- Function: the earth socket in a car charging plug. It grips the car's 6 mm round pin and must touch before any other contact.
- Datum: the front face of the plug's flange; forward is toward the car.
- The socket's mouth lies 25 mm forward.
- It sits in a moulded bore that narrows from 10.7 mm at the flange's rear face, 5 mm behind the datum, to 10.1 mm at its front end, 25.5 mm forward. At the rear face a lead-in for a seal, about 1 mm deep, widens the bore's mouth to 11.8 mm.
- A carrier plate starts 8 mm behind the datum, with a hole of 10.3 mm. Plug-in and pull-out forces must pass into flange and carrier.
- Water must not follow the bore to the rear.
- The earth conductor, stranded and just under 7 mm across, arrives from behind. Room ends 35 mm behind the datum.
- Outdoor use, many matings a day, 2,000 pieces a year.

A socket that is plugged in daily needs spring and conductivity in one metal, so I turn it from CuCr1Zr and silver it.

Two crossed saw cuts, 0.8 wide and about 19 deep, make four fingers. Only their lips, 2.5 long, are bored to 5.9, which is 0.1 under the pin. Behind the lips the bore opens to 6.2, so grip and wear stay at the mouth. The fingers are turned down to 8.5 and have 0.8 mm to open inside the 10.1 bore.

A collar 13 across and 3 long fills the space between flange and carrier and takes the force both ways. Before it, a groove with a root of 8.5 holds an O-ring of 1.5 cord. The bore leaves about 1.1 mm there, a squeeze of roughly 27%.

The rear end is a crimp barrel, 10 outside and 7 inside, 18 deep. The whole contact is 57 long.

The model, in CadQuery:

```python
"""Earth contact. z = 0 is the front face of the plug's flange; z points to the rear, away from the car."""

from math import radians, tan
import cadquery as cq

BOTH = (-1, 1)
NOSE_T = 5
CORD = 1.5
RING_Z = (1.5, 3.5)
COLLAR, CRIMP_DEEP, SLIT, PINCH = 1.5, 18, 0.8, 0.1  # of the contacts
SOCKET_LIP, SOCKET_RELIEF = 2.5, 0.3  # the fingers grip the pin with their lips; behind these the bore is wider by the relief
PE_Y, DC_Y, DC_APART = 21.5, -27.5, 27
CONTACTS = {  # places, tube, its length, contact, pin, crimp bore
    "power": ([(s * DC_APART / 2, DC_Y) for s in BOTH], 23, 45, 15, 8, 11.5),
    "earth": ([(0, PE_Y)], 13.8, 27.5, 10, 6, 7),
    "pilot": ([(s * 8, PE_Y + 11.2) for s in BOTH], 9.3, 27.5, 6, 3, 2.5),
}
SOCKETS = {"earth": (25, 8.5), "power": (22, 11), "pilot": (16, 4.8)}  # reach, and size over the fingers: earth makes first, the pilots last
CARRIER_Z = 8
CRIMP_END = 32


def turned(points):
    """Revolves a profile of (radius, z) about z."""
    return cq.Workplane("XZ").polyline(points).close().revolve(360, (0, 0), (0, 1))


def point(d):
    """Length of the drill's point."""
    return d / 2 / tan(radians(59))


def contact_sizes(kind):
    """Outside, finger, socket and crimp diameters; z of the tip; depths of the socket and of its slits; the slitting saw."""
    *_, d, pin, crimp = CONTACTS[kind]
    reach, fingers = SOCKETS[kind]
    return d, fingers, pin - PINCH, crimp, -reach, reach - 3, 0.75 * reach, 63


kind = "earth"

d, fingers, socket, crimp, tip, deep, slit, saw = contact_sizes(kind)
r, root, (low, high) = d / 2, (d - CORD) / 2, RING_Z
relief = (socket + SOCKET_RELIEF) / 2

contact = turned([
    (0, tip), (fingers / 2, tip), (fingers / 2, tip + deep), (r, tip + deep), (r, low), (root, low), (root, high), (r, high), (r, NOSE_T), (r + COLLAR, NOSE_T),
    (r + COLLAR, CARRIER_Z), (r, CARRIER_Z), (r, CRIMP_END), (0, CRIMP_END),
])

# socket, with its lead-in, lip and relief
contact = contact.cut(turned([
    (0, tip), ((socket + 1) / 2, tip), (socket / 2, tip + 0.5), (socket / 2, tip + SOCKET_LIP), (relief, tip + SOCKET_LIP),
    (relief, tip + deep - 0.5), (socket / 2, tip + deep - 0.5), (socket / 2, tip + deep), (0, tip + deep + point(socket)),
]))

# crimp bore
contact = contact.cut(turned([
    (0, CRIMP_END), (crimp / 2, CRIMP_END), (crimp / 2, CRIMP_END - CRIMP_DEEP), (0, CRIMP_END - CRIMP_DEEP - point(crimp)),
]))

# slits between the fingers
for plane in ("YZ", "XZ"):
    contact = contact.cut(
        cq.Workplane(plane, origin=(0, 0, tip + slit - saw / 2)).circle(saw / 2).extrude(SLIT / 2, both=True)
    )

result = contact
```
